This is the main part of a hose coupler. It joins a grooved adapter, 53.4 mm in diameter, to a 1-1/2-11.5 NPT port. We need 20,000 a year, for outdoor use with water and diesel.

Heights are from the seal's seat, radii from the axis.
- Seal: a flat ring, 55.6 × 41.3 × 6.35 mm, which must stay in when the adapter is out.
- Two opposite cam levers, 10.4 mm wide, on 6.4 mm pins 30 mm long. Pivots: radius 33.5, height 23.2.
- Each lever's head sweeps 11.6 mm about its pin. Shut, its flat nose lies 5.5 mm above the pivot. It needs a stop there and another at 107 degrees open, where its heel lies along a line through the pivot.
- A 1.7 mm locking wire crosses each lever 8.8 mm outside and 1.7 mm above the pivot.

Each pin pushes up and outward at 45 degrees with 2.3 kN, and 3.1 kN on test. Pressure is 10 bar, 15 on test. The clear bore is at least 36 mm and the mass at most 220 g.

The mass limit and the volume lead to aluminium A380, pressure die cast, then turned, drilled and reamed.

The socket is 54 mm, which leaves the adapter 0.3 mm a side. Under it a recess of 56 × 6.8 mm holds the seal behind a lip. The flow bore is 37.5 mm at the seat and widens by 1.5 degrees a side for draft, so it can stay as cast.

Outside, a 60 mm waist leaves a 3 mm wall between a 65 mm band and rim. Sloping steps join them.

Each pair of ears is 30 mm across, the pin's length. The window between them is 10.9 mm wide at its inner end and drafted outward, which leaves ears 9.3 mm thick at the pin. There 1,150 N on 6.4 × 9.3 mm is only 19 MPa. The window's roof is a solid block that gives both stops: a flat for the nose and a sloping face for the heel. The wire's holes are 2.8 mm, for easy entry.

The part in FreeCAD (millimetres):

```python
"""Body.

Heights run upward from the threaded end, so the seal's seat lies at 24.8 and the pivots at 48.
The points of the ears, window and clip holes are (outward, upward) from the pivot.
"""

import FreeCAD as App
import Part
from FreeCAD import Vector
from math import atan, cos, degrees, hypot, radians, sin, tan

LENGTH = 69
THREAD_D, PITCH, TAPER = 48.26, 25.4 / 11.5, 1 / 16  # 1-1/2-11.5 NPT, ASME B1.20.1
TAPER_L, THREAD_L, THREAD_OUT = 16, 18.8, 1.6  # the crests reach the full diameter; full depth; run-out at 45 degrees, up to the shoulder
THREAD_ANGLE, THREAD_FLAT = 60, 0.15  # a coarse thread that stands bare, so its helix is modelled
THREAD_H = (PITCH - 2 * THREAD_FLAT) / 2 / tan(radians(THREAD_ANGLE / 2))
END_D = THREAD_D - TAPER * TAPER_L
END_CHAMFER, EDGE = 2, 0.7
SHOULDER_Z, SHOULDER_R, BAND_CHAMFER = 22, 1, 2
RIM_D, WAIST_D, WAIST_R = 65, 60, 1.5
BAND_Z, RIM_Z, STEP = 34.5, 62, 2  # top of the band, underside of the rim, height of their slopes
RIB_ANGLE, RIB_FOOT = 55, 5  # a rib's crest in degrees from the ears, and its feet in degrees from the crest
RIB_CROP = 0.2  # the crest is cropped to the rim's diameter
SOCKET_D = 54  # takes the 53.4 mm adapter of A-A-59326, size 1-1/2
FLOW_D = 37.5  # at the seat; the bore stays as cast, so that the liquid meets the tight skin
SEAT_Z, RECESS_D, RECESS_H, RECESS_EDGE = 24.8, 56, 6.8, 0.3  # gasket seat and recess
DRAFT, CORE_DRAFT = 2, 1.5
FLOW_END_D = FLOW_D + 2 * SEAT_Z * tan(radians(CORE_DRAFT))
PIVOT_X, PIVOT_Z, PIVOT_SINK = 33.5, 48, 7
EAR_W, EAR_ROOT, EAR_TIP, EAR_EDGE = 30, (-8, 17.3), (12.3, 3.5), 0.5
CLIP_HOLE, CLIP_HOLE_D = (8.8, 1.7), 2.8
TIP_W, TIP_R, TIP_ARC = 27, 3.2, (165, 220)  # a shallow recess round the clip hole leaves the ear whole beside the pin
WINDOW_W, WINDOW_IN = 10.9, -10  # its width at the inner end
FLOOR, FLOOR_SLOPE = (-5, -11.2), 30  # the floor leaves the socket square and then falls away, clear of the lobe
ROOF_R, ROOF_SLOPE, ROOF_EDGE = 10.8, 58, 0.8
BOSS_R = 5.5
SWING = 107
PIN_D = 6.4
PIVOT = Vector(PIVOT_X, 0, PIVOT_Z)
Z_AXIS = Vector(0, 0, 1)


def polar(radius, angle):
    return Vector(radius * cos(radians(angle)), radius * sin(radians(angle)), 0)


def polygon(corners):
    return Part.Face(Part.makePolygon(corners + corners[:1]))


def upright(points, origin=Vector(0, 0, 0)):
    """A polygon whose points are (outward, upward) from the origin."""
    return polygon([origin + Vector(x, 0, z) for x, z in points])


def revolved(points):
    return upright(points).revolve(Vector(0, 0, 0), Z_AXIS, 360)


def circles(shape, radius):
    return [e for e in shape.Edges if isinstance(e.Curve, Part.Circle) and abs(e.Curve.Radius - radius) < 1e-3]


def both_sides(shape):
    return shape.fuse(shape.rotated(Vector(0, 0, 0), Z_AXIS, 180))


def with_mirror(shape):
    return shape.fuse(shape.mirror(Vector(0, 0, 0), Vector(0, 1, 0)))


def tip_outline(height):
    """The outline of the ear tip's recess at a height above its floor, widened by the draft."""
    tip_x = EAR_TIP[0]
    radius = TIP_R + height * tan(radians(DRAFT))
    centre = Vector(*CLIP_HOLE, 0)
    start, middle, end = [centre + polar(radius, angle) for angle in (TIP_ARC[0], sum(TIP_ARC) / 2, TIP_ARC[1])]
    far_end = end + polar(tip_x, TIP_ARC[1] + 90)
    far_start = start + polar(tip_x, TIP_ARC[0] - 90)
    start, middle, end, far_end, far, far_start = [
        PIVOT + Vector(p.x, -TIP_W / 2 - height, p.y)
        for p in (start, middle, end, far_end, Vector(2 * tip_x, 0, 0), far_start)
    ]
    arc = Part.Arc(start, middle, end).toShape()
    return Part.Wire([arc] + Part.makePolygon([end, far_end, far, far_start, start]).Edges)


def make_ears():
    """One pair of ears as a block, drafted from the parting plane, with recessed tips."""
    (root_x, root_z), (tip_x, tip_z) = EAR_ROOT, EAR_TIP
    depth = EAR_W / 2
    inset = depth * tan(radians(DRAFT))
    plan = polygon([
        PIVOT + Vector(x, y, -2 * root_z)
        for x, y in ((root_x, 0), (tip_x, 0), (tip_x - inset, -depth), (root_x + inset, -depth))
    ]).extrude(Vector(0, 0, 4 * root_z))
    # the room under the sloping top, which runs on past the root and the tip
    slope = (tip_z - root_z) / (tip_x - root_x)
    top = root_z + slope * root_x
    run = 2 * (tip_x - root_x)
    under = polygon([
        PIVOT + Vector(2 * root_x, y, z)
        for y, z in ((0, top), (-depth, top - inset * hypot(1, slope)), (-depth, -3 * root_z), (0, -3 * root_z))
    ]).extrude(Vector(run, 0, slope * run))
    block = plan.common(under).common(under.mirror(PIVOT, Z_AXIS))
    block = block.makeFillet(EAR_EDGE, [e for e in block.Edges if abs(e.CenterOfMass.y + depth) < 1e-3])
    recess = Part.makeLoft([tip_outline(0), tip_outline(depth)], True, True)
    return with_mirror(block.cut(recess))


def make_window():
    """The room for one cam head, between the ears and through the wall."""
    out = EAR_TIP[0] + 1
    floor_x, floor_z = FLOOR
    eave, brow = (BOSS_R / tan(radians(SWING)), BOSS_R), polar(ROOF_R, SWING)
    top = brow + polar(EAR_ROOT[1] - ROOF_R, ROOF_SLOPE)
    inner = WINDOW_W / 2
    outer = inner + (out - WINDOW_IN) * tan(radians(CORE_DRAFT))
    plan = polygon([
        Vector(PIVOT_X + WINDOW_IN, -inner, 0), Vector(PIVOT_X + out, -outer, 0),
        Vector(PIVOT_X + out, outer, 0), Vector(PIVOT_X + WINDOW_IN, inner, 0),
    ]).extrude(Vector(0, 0, LENGTH))
    window = upright(
        [(WINDOW_IN, floor_z), FLOOR, (out, floor_z - (out - floor_x) * tan(radians(FLOOR_SLOPE))), (out, top.y),
         (top.x, top.y), (brow.x, brow.y), eave, (WINDOW_IN, BOSS_R)],
        PIVOT - Vector(0, EAR_W / 2, 0),
    ).extrude(Vector(0, EAR_W, 0))
    eave_middle = PIVOT + Vector(eave[0], 0, eave[1])
    eave_edge = min(window.Edges, key=lambda e: e.CenterOfMass.distanceToPoint(eave_middle))
    return window.makeFillet(ROOF_EDGE, [eave_edge]).common(plan)


def make_waist():
    """The room round the waist, between the band and the rim, interrupted by the ribs."""
    rim, waist = RIM_D / 2, WAIST_D / 2
    out = 2 * rim - waist
    crest = polar(rim + RIB_CROP, RIB_ANGLE)
    # the flanks run on through the feet into the wall
    roots = [polar(waist, RIB_ANGLE + side * RIB_FOOT) * 2 - crest for side in (-1, 1)]
    rib = polygon([roots[0], crest, roots[1]]).extrude(Vector(0, 0, LENGTH))
    room = revolved([(waist, BAND_Z + STEP), (out, BAND_Z - STEP), (out, RIM_Z + STEP), (waist, RIM_Z - STEP)])
    room = room.makeFillet(WAIST_R, circles(room, waist))
    return room.cut(both_sides(with_mirror(rib)))


def make_shell():
    """The outside without its thread: spigot, band, waist, rim, ribs and ears, still solid."""
    rim = RIM_D / 2
    turned = revolved(
        [(0, 0), (END_D / 2 - END_CHAMFER, 0), ((END_D + TAPER * END_CHAMFER) / 2, END_CHAMFER),
         (THREAD_D / 2, TAPER_L), (THREAD_D / 2, SHOULDER_Z), (rim - BAND_CHAMFER, SHOULDER_Z),
         (rim, SHOULDER_Z + BAND_CHAMFER), (rim, LENGTH - EDGE), (rim - EDGE, LENGTH), (0, LENGTH)]
    )
    shoulder = [e for e in circles(turned, THREAD_D / 2) if abs(e.Curve.Center.z - SHOULDER_Z) < 1e-3]
    turned = turned.makeFillet(SHOULDER_R, shoulder)
    return turned.cut(make_waist()).fuse(both_sides(make_ears())).cut(both_sides(make_window()))


def make_thread_groove():
    """The groove of the taper thread, turn by turn from its run-out downward."""
    turns = []
    half = PITCH / 2 - THREAD_FLAT / 6
    depth = (half - THREAD_FLAT / 2) / tan(radians(THREAD_ANGLE / 2))
    for n in range(round(THREAD_L / PITCH) + 1):
        z = THREAD_L - n * PITCH
        height, cone = (PITCH, degrees(atan(TAPER / 2))) if n else (THREAD_OUT, 45)
        root = (END_D + TAPER * z) / 2 - THREAD_H
        # the helix is measured along the cone's slant
        helix = Part.makeHelix(PITCH, height / cos(radians(cone)), root, cone)
        helix.translate(Vector(0, 0, z))
        profile = upright(
            [(root, z - THREAD_FLAT / 2), (root + depth, z - half), (root + depth, z + half), (root, z + THREAD_FLAT / 2)]
        ).OuterWire
        turns.append(helix.makePipeShell([profile], True, True))
    return turns


socket, lip = SOCKET_D / 2, SEAT_Z + RECESS_H
body = make_shell()
for turn in make_thread_groove():
    body = body.cut(turn)

# flow bore, seat, recess and socket
bore = revolved(
    [(0, 0), (FLOW_END_D / 2 + EDGE, 0), (FLOW_END_D / 2, EDGE), (FLOW_D / 2, SEAT_Z), (RECESS_D / 2, SEAT_Z), (RECESS_D / 2, lip),
     (socket + RECESS_EDGE, lip), (socket, lip + RECESS_EDGE), (socket, LENGTH - EDGE), (socket + EDGE, LENGTH), (0, LENGTH)]
)
body = body.cut(bore)

# pivot holes, countersunk from both outer faces, and clip holes
for side in (1, -1):
    pivot = Vector(side * PIVOT_X, -EAR_W / 2, PIVOT_Z)
    clip = Vector(side * (PIVOT_X + CLIP_HOLE[0]), -EAR_W / 2, PIVOT_Z + CLIP_HOLE[1])
    body = body.cut(Part.makeCylinder(PIN_D / 2, EAR_W, pivot, Vector(0, 1, 0)))
    body = body.cut(Part.makeCone(PIVOT_SINK / 2, 0, PIVOT_SINK / 2, pivot, Vector(0, 1, 0)))
    body = body.cut(Part.makeCone(PIVOT_SINK / 2, 0, PIVOT_SINK / 2, pivot + Vector(0, EAR_W, 0), Vector(0, -1, 0)))
    body = body.cut(Part.makeCylinder(CLIP_HOLE_D / 2, EAR_W, clip, Vector(0, 1, 0)))

result = body
Part.show(result)
```
